Roller body for the floor brushes of a pool cleaner. It holds the bristles, and owners change it by hand. Datum: the roller's middle.

- Tufts: nylon bundles for 2 mm holes, each doubled round a wire anchor that is driven in. Six rows, 23 tufts a row, 9 mm apart; bristle tips at 30 mm radius.
- A coupling at each end has a sprung clip from 102 to 116 mm, with a 12.3 mm bore and an 11.3 mm mouth. The roller snaps in sideways, with about 20 N at each end.
- Beyond the clip, a slot 9.3 mm wide, from 116 to 120.2 mm, turns the roller.
- The floor bends one row of bristles with 0.4 N; torque 0.02 N m at 50 rpm.
- Chlorinated water.
- 120,000 a year.

Wire anchors need a tough plastic that grips without splitting, and PP does that cheaply. I injection mould the core, parted along its axis.

A solid 14 mm bar would cool slowly and warp. I core it out to a cross of ribs with a ring about 4 mm thick at each circle of six tufts, which leaves 1 mm of plastic on either side of a 2 mm hole. Under 0.4 N the cross, about 450 mm⁴, sags 5 × 0.4 × 218³/(384 × 1,300 × 450) = 0.1 mm.

The holes stop 3.4 mm from the axis, where neighbours still have 1.7 mm between them. Two rows lie in the mould's pull and are moulded; the four slanted rows are drilled afterwards, which saves moving cores.

Each end has a 12 mm neck that snaps through the clip's mouth, then a blade 9 mm across its flats for the slot. The roller is 240 mm long, so 0.2 mm stays free at each end. A 20 mm collar surrounds the middle.

The model, in FreeCAD:

```python
"""Brush core."""

import math
import FreeCAD as App
import Part
from FreeCAD import Vector

DRAFT = 1.0
PIN_DRAFT = 0.5


def polar(r, angle, centre=(0, 0)):
    return centre[0] + r * math.cos(math.radians(angle)), centre[1] + r * math.sin(math.radians(angle))


def slope(angle):
    return math.tan(math.radians(angle))


COUPLING_Y = 102
BRUSH_L, BRUSH_D, COLLAR_D = 240, 14, 20
NECK_D = 12
NECK_L = 5
BLADE_W = 9
TUFT_RINGS, TUFT_ROWS, TUFT_PITCH, TUFT_D, TUFT_ROOT = 23, 6, 9, 2, 3.4


def rounded(length, width, r, at, x):
    """A rectangle across the pull at x, length along y and width along z, its corners rounded by r."""
    corners = []
    for angle, sy, sz in ((0, 1, 1), (90, -1, 1), (180, -1, -1), (270, 1, -1)):
        centre = (at[0] + sy * (length / 2 - r), at[1] + sz * (width / 2 - r))
        corners.append([Vector(x, *polar(r, angle + turn, centre)) for turn in (0, 45, 90)])
    if not r:
        points = [corner[0] for corner in corners]
        return Part.makePolygon(points + points[:1])
    edges = []
    for corner, following in zip(corners, corners[1:] + corners[:1]):
        edges.append(Part.Arc(*corner).toShape())
        edges.append(Part.LineSegment(corner[2], following[0]).toShape())
    return Part.Wire(edges)


def prism(length, width, r, at, x0, x1):
    """The rounded rectangle drawn from x0 to x1, narrowing by the draft."""
    inset = abs(x1 - x0) * slope(DRAFT)
    near = rounded(length, width, r, at, x0)
    far = rounded(length - 2 * inset, width - 2 * inset, r - inset if r else 0, at, x1)
    return Part.makeLoft([near, far], True, True)


def turned(points):
    """A ring or hub about z through the (radius, z) corners."""
    corners = [Vector(r, 0, z) for r, z in points]
    return Part.Face(Part.makePolygon(corners + corners[:1])).revolve(Vector(0, 0, 0), Vector(0, 0, 1), 360)


def both_sides(shape, normal):
    return [shape, shape.mirror(Vector(0, 0, 0), normal)]


BACK = Vector(1, 0, 0)  # the mould parts here; its normal, +x, is the pull
TUFT_RING_Z = [TUFT_PITCH * (k - (TUFT_RINGS - 1) / 2) for k in range(TUFT_RINGS)]
TUFT_ANGLES = [360 * k / TUFT_ROWS for k in range(TUFT_ROWS)]


def tuft_holes(angle, draft=0):
    way = Vector(*polar(1, angle), 0)
    h = COLLAR_D - TUFT_ROOT
    roots = [Vector(*polar(TUFT_ROOT, angle), z) for z in TUFT_RING_Z]
    if draft:
        return [Part.makeCone(TUFT_D / 2, TUFT_D / 2 + h * slope(draft), h, root, way) for root in roots]
    return [Part.makeCylinder(TUFT_D / 2, h, root, way) for root in roots]


def brush_blank():
    """Rings on a stiff cross of ribs, with a neck and a blade at each end. The mould forms the two rows of holes that lie in its pull."""
    ring, end, collar, neck = 4.2, TUFT_RING_Z[-1] + 2.1, TUFT_PITCH + 2.1, COUPLING_Y + NECK_L

    front, back = both_sides(prism(BLADE_W, BRUSH_L, 1.5, (0, 0), 0, NECK_D), BACK)
    blade = front.fuse(back).removeSplitter()
    blade = blade.common(Part.makeCylinder((NECK_D - 0.6) / 2, BRUSH_L - neck + 1, Vector(0, 0, neck - 1)))

    half = [(COLLAR_D / 2, collar), (BRUSH_D / 2, collar + 0.2), (BRUSH_D / 2, end), (NECK_D / 2, end + 0.1), (NECK_D / 2, neck), (0, neck + 0.3)]
    core = turned([*half, *((r, -z) for r, z in half[::-1])])
    core = core.fuse(both_sides(blade, Vector(0, 0, 1))).removeSplitter()

    pockets = [(12, TUFT_PITCH - ring + 0.2, 0, (s * 6.95, z + TUFT_PITCH / 2)) for z in TUFT_RING_Z[:-1] for s in (1, -1)]
    pockets += [(4.6, BRUSH_L / 2 - end - 3, 1, (0, s * (BRUSH_L / 2 + end - 1) / 2)) for s in (1, -1)]
    pockets += [(7.4, neck - end - 0.5, 1, (0, s * (neck + end - 0.9) / 2)) for s in (1, -1)]
    core = core.cut([p for f in pockets for p in both_sides(prism(*f, 11, 1.4), BACK)]).removeSplitter()
    return core.cut(tuft_holes(0, PIN_DRAFT) + tuft_holes(180, PIN_DRAFT))


def make_brush_core():
    return brush_blank().cut([hole for angle in TUFT_ANGLES if angle % 180 for hole in tuft_holes(angle)])


result = make_brush_core()
Part.show(result)
```
